Access to the front of a flooded towing model is through a removable panel on top of its bow. The panel reaches from the nose (x 0) to a seam at x 320 mm, and from the shaft plane (z 0) up to a seam at z 235.

Its outside must continue the hull, turned about the shaft line from tangent arcs that start square at the nose, given as radius/end slope: 345/65, 265/25, 400/10, 1330/2.5. Behind the seams lie M4 threads, 15 mm inside the panel's edge: on each side at x 16, 110 and 240 along the bottom, at z 60 and 172 on the upright seam, and along the top from x 135, 230 and 295 on the seam, square to it down the skin, which puts the foremost hole about 9 mm ahead of its station. It meets fresh water at 2 m/s; one is made each year.

Stagnation pressure at 2 m/s is 0.5 × 1,000 × 2² = 2,000 Pa, so fair shape and flush fixings matter more than strength. ABS sheet formed over a nose plug gives the double curvature in one piece, without a matched mould for a single panel. It is then trimmed, drilled and painted.

I keep 0.2 mm back from each seam plane, so that two equally trimmed shells leave a 0.4 mm gap. The wall is 4 mm. Sixteen holes of 4.5 mm follow the threads behind the seams, each countersunk to 9 mm. The sink is 2.25 mm deep and leaves 1.75 mm of plain wall to carry the head. The holes along the bottom are square to the skin where they stand, so their heads lie flush. The others are square to it at their seam, 15 mm away, and lie nearly flush.

The model, in FreeCAD:

```python
"""Bow panel."""

import math
import FreeCAD as App
import Part
from FreeCAD import Vector

HULL = [(345, 65), (265, 25), (400, 10), (1330, 2.5), (6700, -2), (5330, -8), (8700, -10.5), (3000, -15), (1580, -27)]
WALL = 4
BOW_X, BOW_Z = 320, 235  # seams of the bow panel
SEAM = 0.4
SEAM_STATIONS = [16, 110, 240, *range(360, 1801, 120), *range(2070, 2291, 110)]
SEAM_ROW = 15  # screws from the seam
SEAM_HOLE, SEAM_HEAD = 4.5, 9  # ISO 10642 M4
UPRIGHT_TABS, LEVEL_TABS = (60, 172), (135, 230, 295)  # z on the upright seam, x on the level one


def polar(r, angle):
    return Vector(r * math.cos(math.radians(angle)), r * math.sin(math.radians(angle)), 0)


def sunk(places, d, head, depth):
    """Countersunk holes."""
    side = [(0, 1), (head / 2 + 1, 1), (d / 2, (d - head) / 2), (d / 2, -depth), (0, -depth), (0, 1)]
    profile = Part.Face(Part.makePolygon([Vector(r, 0, z) for r, z in side]))
    hole = profile.revolve(Vector(0, 0, 0), Vector(0, 0, 1), 360).toNurbs()
    return [hole.transformed(place.toMatrix()) for place in places]


def arcs():
    """Each arc of a profile: its centre, its radius, and the slopes at its two ends."""
    here, slope = Vector(0, 0, 0), 90
    for r, end in HULL:
        centre = here - polar(r, slope + 90)
        yield centre, r, slope, end
        here, slope = centre + polar(r, end + 90), end


def hull_at(x):
    """Radius of the hull at x, and its slope."""
    for centre, r, _, end in arcs():
        if x <= centre.x + polar(r, end + 90).x:
            up = math.sqrt(r ** 2 - (x - centre.x) ** 2)
            return centre.y + up, (centre.x - x) / up


def skin(x, z, side):
    """The place on the hull at x and z, facing out, with its x axis level."""
    r, slope = hull_at(x)
    y = side * math.sqrt(r * r - z * z)
    out = Vector(-slope * r, y, z).normalize()
    level = out.cross(Vector(0, 0, side)).normalize()
    return App.Placement(Vector(x, y, z), App.Rotation(level, out.cross(level), out, "ZXY"))


def spun(inset=0):
    curve = [Part.Arc(*(centre + polar(r - inset, t + 90) for t in (a, (a + b) / 2, b))).toShape() for centre, r, a, b in arcs()]
    centre, r, a, _ = next(arcs())
    nose = centre + polar(r - inset, a + 90)
    centre, r, _, b = list(arcs())[-1]
    end = centre + polar(r - inset, b + 90)
    foot = Vector(end.x, 0, 0)
    side = Part.Wire([*curve, Part.makeLine(end, foot), Part.makeLine(foot, nose)])
    solid = Part.Face(side).revolve(Vector(0, 0, 0), Vector(1, 0, 0), 360)
    return solid.rotated(Vector(0, 0, 0), Vector(1, 0, 0), -90)


def room(x0, x1, z0, z1):
    return Part.makeBox(x1 - x0, 1000, z1 - z0, Vector(x0, -500, z0))


def seam_screws(row, stations):
    return [skin(x, row * SEAM_ROW, side) for side in (1, -1) for x in stations]


def turn(angle):
    return App.Placement(Vector(0, 0, 0), App.Rotation(Vector(0, 0, 1), angle))


def tab_seats():
    """Each tab's place on the skin, its x axis across the seam toward the bow panel, and the hollow of the skin over its length."""
    upright = [(skin(BOW_X, z, side) * turn(180), 0.3) for side in (1, -1) for z in UPRIGHT_TABS]
    level = [(skin(x, BOW_Z, side) * turn(90 * side), 0.85) for side in (1, -1) for x in LEVEL_TABS]
    return upright + level


def tab_screws():
    return [seat * App.Placement(Vector(SEAM_ROW, 0, -hollow / 2), App.Rotation()) for seat, hollow in tab_seats()]


fore = [x for x in SEAM_STATIONS if x < BOW_X]
screws = seam_screws(1, fore) + tab_screws()

panel = spun().common(room(-10, BOW_X - SEAM / 2, SEAM / 2, BOW_Z - SEAM / 2))
panel = panel.cut(spun(WALL))
panel = panel.cut(sunk(screws, SEAM_HOLE, SEAM_HEAD, 2 * WALL))

result = panel
Part.show(result)
```
